- Drives the two jaws of a rover's gripper in opposite directions, through a straight rack on each jaw, one on either side.
- The racks are nylon, 12 mm wide, and will be cut to match this part's teeth.
- Shaft: 6 mm hexagon, 11.5 mm long, above an 8 mm round shoulder; M3 thread in its end.
- The servo gives 2 N m, 3 N m peak, at 200°/s.
- Each jaw must press with at least 60 N and move at 45 mm/s or more, over 42 mm of travel.
- Runs dry, in dust.
- One a year.

Force and speed bracket the size. With 2 N m shared by two racks, 60 N a jaw allows a pitch radius of at most 16.7 mm. At 200°/s, 45 mm/s needs at least 12.9 mm. I take 15 mm, which gives 67 N and 52 mm/s; the full travel is then 160° of turn.

Module 1.5 with 20 teeth makes that radius. At the 3 N m peak each rack takes 100 N, and the pinion's tooth root sees about 17 MPa over its 12 mm width. The teeth are cut about 0.1 mm thin for backlash, so that dust doesn't jam them.

The bore is a 6.05 mm hexagon, which needs no key. At 12 mm the pinion is 0.5 mm longer than the hexagon, so a washer and an M3 screw clamp the pinion and not the shaft's end.

Brass runs dry against nylon and machines well. The blank is turned, broached and then hobbed.

CAD program (FreeCAD, mm):

```python
"""Pinion."""

import math
import FreeCAD as App
import Part
from FreeCAD import Vector

SHEET = 4
GRIPPER = (94, 58, 49)
RAIL_Z = GRIPPER[2] + SHEET
CARRIAGE = (40, 20, 10)
JAW_Z = RAIL_Z + CARRIAGE[2]
MODULE, PINION_TEETH, PINION_Z = 1.5, 20, (JAW_Z + 5.5, JAW_Z + 17.5)
PINION_R = MODULE * PINION_TEETH / 2
SERVO_HEX = 6


def polar(radius, degrees, z=PINION_Z[0]):
    return Vector(radius * math.cos(math.radians(degrees)), radius * math.sin(math.radians(degrees)), z)


def hexagon(across, z):
    radius = across / 2 / math.cos(math.radians(30))
    outline = Part.makePolygon([polar(radius, 60 * k, min(z)) for k in range(6)] + [polar(radius, 0, min(z))])
    return Part.Face(outline).extrude(Vector(0, 0, abs(z[1] - z[0])))


base, tip, root = PINION_R * math.cos(math.radians(20)), PINION_R + MODULE, PINION_R - 1.25 * MODULE


def involute(r):
    angle = math.acos(min(base / r, 1))
    return math.degrees(math.tan(angle) - angle)


def flank(side, turn):
    radii = [base + (tip - base) * k / 4 for k in range(5)]
    return [polar(r, turn + side * (90 / PINION_TEETH - 0.2 + involute(PINION_R) - involute(r))) for r in radii]


def spline(points):
    curve = Part.BSplineCurve()
    curve.interpolate(points)
    return curve.toShape()


edges = []
step, foot = 360 / PINION_TEETH, 90 / PINION_TEETH + 0.9 + involute(PINION_R)
for turn in (k * step for k in range(PINION_TEETH)):
    rising, falling = flank(-1, turn), flank(1, turn)
    edges += [
        Part.LineSegment(polar(root, turn - foot), rising[0]).toShape(),
        spline(rising),
        Part.Arc(rising[-1], polar(tip, turn), falling[-1]).toShape(),
        spline(falling),
        Part.LineSegment(falling[0], polar(root, turn + foot)).toShape(),
        Part.Arc(polar(root, turn + foot), polar(root, turn + step / 2), polar(root, turn + step - foot)).toShape(),
    ]

pinion = Part.Face(Part.Wire(edges)).extrude(Vector(0, 0, PINION_Z[1] - PINION_Z[0]))
pinion = pinion.cut(hexagon(SERVO_HEX + 0.05, PINION_Z))

result = pinion
Part.show(result)
```
